- Links two forks of a steering universal joint, whose hinge axes are square to each other. Datum: the point where the axes meet.
- Four needle cups, one on each half axis. The needles run from 12.5 to 17.8 mm out and leave 10.01 mm under them. They must run without clearance.
- Each cup's mouth is 11.4 mm out. A rubber seal sits below it, needing 2.1 mm of height and a flat 12 mm seat.
- A plastic thrust pin stands in each arm's end: 4.3 mm shank with a 140 degree point, and a 4.6 mm collar flush with the arm's end. Its straight part goes 6.5 mm deep.
- The cross is tilted into forks whose ears are 31 mm apart at the bores' crown.
- Loads: 6.6 kN on each arm, 15.15 mm out, once without fracture; 860 N along an arm. Road salt outside the seals.
- 200,000 a year.

Needles roll directly on the arms, so these must be hard, smooth and closely sized, over a core that will not snap. 16MnCr5 is forged, turned, case-hardened and ground.

- **Trunnions:** 10.02 mm, js5, for 0.01 mm of needle interference. They end 17.8 mm out, level with the needles.
- **Root:** the seal's 12 mm seat is 9.3 mm out, with a 0.6 mm radius. Bending there is 6.6 kN × 5.85 mm / 98.8 mm³ = 391 MPa.
- **Pin holes:** 4.5 mm, to grip the collar by 0.1 mm. Their points end 10.5 mm out, short of the root, so the most loaded section stays solid.
- **Hub:** a ball of 9.5 mm radius, flattened to 14 mm thick. The forging parts through all four arms, so one die line serves them all.

CAD program (FreeCAD, mm):

```python
"""Cross."""

from math import radians, tan

import FreeCAD as App
import Part
from FreeCAD import Vector

CUP_SPAN = 39.8
CUP_L = 8.5
FREE_BORE, CUP_CLOSURE = 10.02, 0.01  # under the needles of the loose cup, and how far the 16 H6 seat in a thin ear closes it
HUB_R, HUB_W, ARM_D = 9.5, 14, 12
NEEDLE_GRIP, TRUNNION_END, TRUNNION_CHAMFER, ROOT_R = 0.01, 17.8, 0.4, 0.6
SEAL_ROOM = 2.1
PIN_D = 4.5
PIN_DEPTH = 6.5
PIN_POINT = 140
CUP_TOP = CUP_SPAN / 2
CUP_MOUTH = CUP_TOP - CUP_L
SHOULDER_Z = CUP_MOUTH - SEAL_ROOM
NEEDLE_BORE = FREE_BORE - CUP_CLOSURE
TRUNNION_D, PIN_FLOOR = NEEDLE_BORE + NEEDLE_GRIP, TRUNNION_END - PIN_DEPTH
ARMS = [90 * k for k in range(4)]


def slope(angle):
    return tan(radians(angle))


r = TRUNNION_D / 2
shoulder = Part.makePolygon([
    Vector(0, 0, 0),
    Vector(ARM_D / 2, 0, 0),
    Vector(ARM_D / 2, 0, SHOULDER_Z),
    Vector(r + ROOT_R, 0, SHOULDER_Z),
])
root_mid = ROOT_R * (1 - 0.5 ** 0.5)
root = Part.Arc(
    Vector(r + ROOT_R, 0, SHOULDER_Z),
    Vector(r + root_mid, 0, SHOULDER_Z + root_mid),
    Vector(r, 0, SHOULDER_Z + ROOT_R),
).toShape()
trunnion = Part.makePolygon([
    Vector(r, 0, SHOULDER_Z + ROOT_R),
    Vector(r, 0, TRUNNION_END - TRUNNION_CHAMFER),
    Vector(r - TRUNNION_CHAMFER, 0, TRUNNION_END),
    Vector(PIN_D / 2, 0, TRUNNION_END),
    Vector(PIN_D / 2, 0, PIN_FLOOR),
    Vector(0, 0, PIN_FLOOR - PIN_D / 2 * slope(90 - PIN_POINT / 2)),
    Vector(0, 0, 0),
])
profile = Part.Wire(shoulder.Edges + [root] + trunnion.Edges)
arm = Part.Face(profile).revolve(Vector(0, 0, 0), Vector(0, 0, 1), 360)

cross = Part.makeSphere(HUB_R, Vector(0, 0, 0), Vector(1, 0, 0)).common(
    Part.makeBox(
        HUB_W, 2 * SHOULDER_Z, 2 * SHOULDER_Z,
        Vector(-HUB_W / 2, -SHOULDER_Z, -SHOULDER_Z),
    )
)
for angle in ARMS:
    cross = cross.fuse(arm.rotated(Vector(0, 0, 0), Vector(1, 0, 0), angle))

result = cross.removeSplitter()
Part.show(result)
```
